A toothed rack lifts the ram of a gantry robot. The ram is a welded tube, not straight enough to carry the rack, so three of these, end to end, give it a true bed. Datum: the centre line of the rack's base.

- Rack: 29 × 29 mm and 1,500 mm long, one piece on three equal stretches of bed. Its M8 screws are 5.5 mm off centre, away from the teeth, every 125 mm, and reach 10 mm below the base. Each stretch has one 10 mm dowel on that line, at its middle.
- The tooth roots lie 7.75 mm from the centre line. The pinion and its end washer turn beyond them and must clear the bed.
- Worst forces: 9.4 kN along the rack, 3.6 kN pushing it away from the pinion and, as the teeth are helical, 3.3 kN lifting it off the bed or pressing it down.
- The shop's mill travels 640 mm.
- 120 a year.

Each bar is 498 mm long, so it fits the mill and leaves a 2 mm gap to the next. It is sawn from 30 × 20 mm flat in S235 and welded to the ram. Only then is it milled and ground, because welding would spoil a finished face. The ram is shifted on the mill from bar to bar; last, all three bars are ground in one set-up, or they would not lie in line.

The bed is 11.5 mm thick, enough for the screws' 10 mm of thread but not for the tap to run out below it. The holes are made after welding, so the drill must go on 4 mm into the ram's 6 mm wall. Along the side away from the teeth stands a shoulder, 5 mm high and 9.5 mm wide. The pinion pushes the rack against it with up to 3.6 kN, and at assembly it lines the rack up. The bed ends 6 mm from the centre line on the tooth side, short of the roots and clear of the pinion.

Each bar has four M8 threads and one reamed hole. Lifted and tipped about its edge at the shoulder, the rack pulls on the nearest screw with (3.3 × 26 + 3.6 × 14.5) / 9 = 15 kN at most; an M8 of class 10.9 clamps with about 25 kN. Without any friction, three dowels would share 9.4 kN at 40 MPa.

The model, in build123d:

```python
"""Z rack seat. z = 0 is its welded underside, 11.5 mm below the rack's base; the rack's teeth point to +y."""

import math
from build123d import *

SEAT_T, SEAT_SHOULDER = 11.5, 5
RACK_SEAT = (30, 20, 9.5)
RACK_SEAT_PITCH = 500
SEAT_GAP = 2
RACK_W = 29
RACK_HOLE_PITCH = 125
RACK_HOLE_Y = -5.5
DOWEL_D = 10
UP = (0, 0, 1)
UNDER = (Align.CENTER, Align.CENTER, Align.MAX)


def row(length, pitch, start=0):
    """As many places at this pitch as the length takes, centred on it."""
    count = math.ceil(length / pitch)
    return tuple(start + length / 2 + (k - (count - 1) / 2) * pitch for k in range(count))


def grid(xs, ys, zs):
    xs, ys, zs = (v if isinstance(v, (tuple, list)) else (v,) for v in (xs, ys, zs))
    return [Vector(x, y, z) for x in xs for y in ys for z in zs]


def seats(spots, way):
    """A place at each spot, with its z along the way that the face looks."""
    return [Plane(spot, z_dir=way).location for spot in spots]


def holes(spots, way, d, depth):
    with Locations(*seats(spots, way)):
        Cylinder(d / 2, depth, align=UNDER, mode=Mode.SUBTRACT)


def seat_strip(length, seat, guide_w, pitch, screw, y=0, pins=(), t=SEAT_T, shoulder=SEAT_SHOULDER):
    """A flat bar that is welded on, then milled and ground to a seat and a shoulder, and tapped. What it carries lies on y = 0, against the shoulder."""
    width, _, shoulder_w = seat
    with BuildPart() as strip:
        with Locations((0, -guide_w / 2 - shoulder_w, 0)):
            Box(length, width, t, align=(Align.CENTER, Align.MIN, Align.MIN))
            Box(length, shoulder_w, t + shoulder, align=(Align.CENTER, Align.MIN, Align.MIN))
        holes(grid(row(length, pitch, -length / 2), y, t), UP, screw, t)
        if pins:
            holes(grid(pins, y, t), UP, DOWEL_D, t)
    return strip.part


result = seat_strip(RACK_SEAT_PITCH - SEAT_GAP, RACK_SEAT, RACK_W, RACK_HOLE_PITCH, 8, RACK_HOLE_Y, [0])
```
